At the tip of a robot arm a tool flange turns on a reducer. A fixed nose must close the space round it against coolant and carry the mark for the flange's zero position.

Datum: the wrist's end face, z 0, looking outward (mm).

- Wrist face: Ø112, eight M3 threads on Ø104, the first at 22.5°; a 3 mm dowel at (-52, 0) stands 4 proud.
- Reducer: flange flush with z 0; screw heads on Ø84 stand 3 high; its fixed body, Ø74, ends at z 8.
- Tool flange, turning: Ø68 from z 9 to 17, Ø65 to z 52, then narrowing to a Ø63 pilot that must stand free from z 55.
- A gauge on the tool flange looks for a 6 mm hole at (50, 0).
- 300 a year.

Everything here is round about one axis, so I turn the nose from 6061-T6 and paint it black. It ends at z 55, just where the tool's pilot begins.

A Ø93 recess, 5 mm deep, clears the reducer's screw heads. Beyond it a Ø74 bore centres the nose on the reducer's fixed body and leaves 3 mm round the Ø68 part of the flange. At the mouth an 80 mm bore takes a standard 65 × 80 × 8 lip seal, which runs on the Ø65 before it narrows. At the other end metal meets bare metal, so flange sealant between the collar and the wrist's face must keep the coolant out there.

The Ø112 collar is 11 mm thick and takes the eight M3 screws. The body in front is only Ø88, which leaves 4 mm of wall round the seal and room for the screw heads. The dowel fixes the nose's angle, so the 6 mm gauge hole in the collar, 4 mm deep, keeps the zero when the nose has been off.

The model, in CadQuery:

```python
"""Wrist nose."""

import math
import cadquery as cq

LEAD = 0.5  # lead-in chamfer of bores and spigots
CLEAR = {3: 3.4, 4: 4.5, 5: 5.5, 6: 6.6, 8: 9, 10: 11, 12: 13.5}
GAUGE_D, GAUGE_DEPTH = 6, 6  # reamed holes for the pins and gauges that set each axis to zero


def circle_of(pcd, count, start=0.0, x=0.0, y=0.0):
    turns = [math.radians(start + 360 * k / count) for k in range(count)]
    return [(x + pcd / 2 * math.cos(t), y + pcd / 2 * math.sin(t)) for t in turns]


def level(z, up=1):
    """A face at height z that looks up or down. Seen from below, y runs the other way."""
    return cq.Workplane(cq.Plane((0, 0, z), (1, 0, 0), (0, 0, up)))


class Wave20:
    """The hollow strain wave reducer that turns the tool flange. Its heights count from the seat of its flange, 8 mm behind the nose's z = 0."""
    od, body = 95, 74


FLANGE_SEAL = (65, 80, 8)
NOSE_DOWEL, NOSE_DOWEL_L, NOSE_DOWEL_IN = 3, 8, 4  # the dowel that fixes the nose's angle: diameter, length, and depth in the wrist
COLLAR_R = 56
COLLAR_X = (-98, -68)
NOSE_D, NOSE_COLLAR, NOSE_END, NOSE_PCD = 88, 11, -153, 104
NOSE_SCREWS, NOSE_PIN = circle_of(NOSE_PCD, 8, 22.5), (-NOSE_PCD / 2, 0)
J6_GAUGE = (50, 0)  # in the nose's collar; a gauge plate on the flange's pin hole finds it


def turned(outside, bore):
    return cq.Workplane("XZ").polyline([*outside, *bore[::-1]]).close().revolve(360, (0, 0, 0), (0, 1, 0))


def rise(r, z, way=1):
    """The lead-in at the start (1) or the end (-1) of a diameter."""
    return [(r - LEAD, z), (r, z + way * LEAD)][::way]


def mouth(r, z, way=1):
    """The same for a bore."""
    return [(r + LEAD, z), (r, z + way * LEAD)][::way]


NOSE_L = COLLAR_X[0] - NOSE_END
NOSE_SEAL_Z = NOSE_L - FLANGE_SEAL[2] - 0.5
NOSE_SHAPE = (
    [*rise(COLLAR_R, 0), *rise(COLLAR_R, NOSE_COLLAR, -1), (NOSE_D / 2, NOSE_COLLAR), *rise(NOSE_D / 2, NOSE_L, -1)],
    [(Wave20.od / 2 - 1, 0), (Wave20.od / 2 - 1, 5), *mouth(Wave20.body / 2, 5), (Wave20.body / 2, NOSE_SEAL_Z), (FLANGE_SEAL[1] / 2, NOSE_SEAL_Z), *mouth(FLANGE_SEAL[1] / 2, NOSE_L, -1)],
)

nose = (
    turned(*NOSE_SHAPE)
    .copyWorkplane(level(NOSE_COLLAR))
    .pushPoints(NOSE_SCREWS)
    .hole(CLEAR[3], NOSE_COLLAR)
    .copyWorkplane(level(NOSE_COLLAR))
    .pushPoints([J6_GAUGE])
    .hole(GAUGE_D, GAUGE_DEPTH - 2)
    .copyWorkplane(level(0, -1))
    .pushPoints([NOSE_PIN])
    .hole(NOSE_DOWEL + 0.02, NOSE_DOWEL_L - NOSE_DOWEL_IN + 0.5)
)

result = nose
```
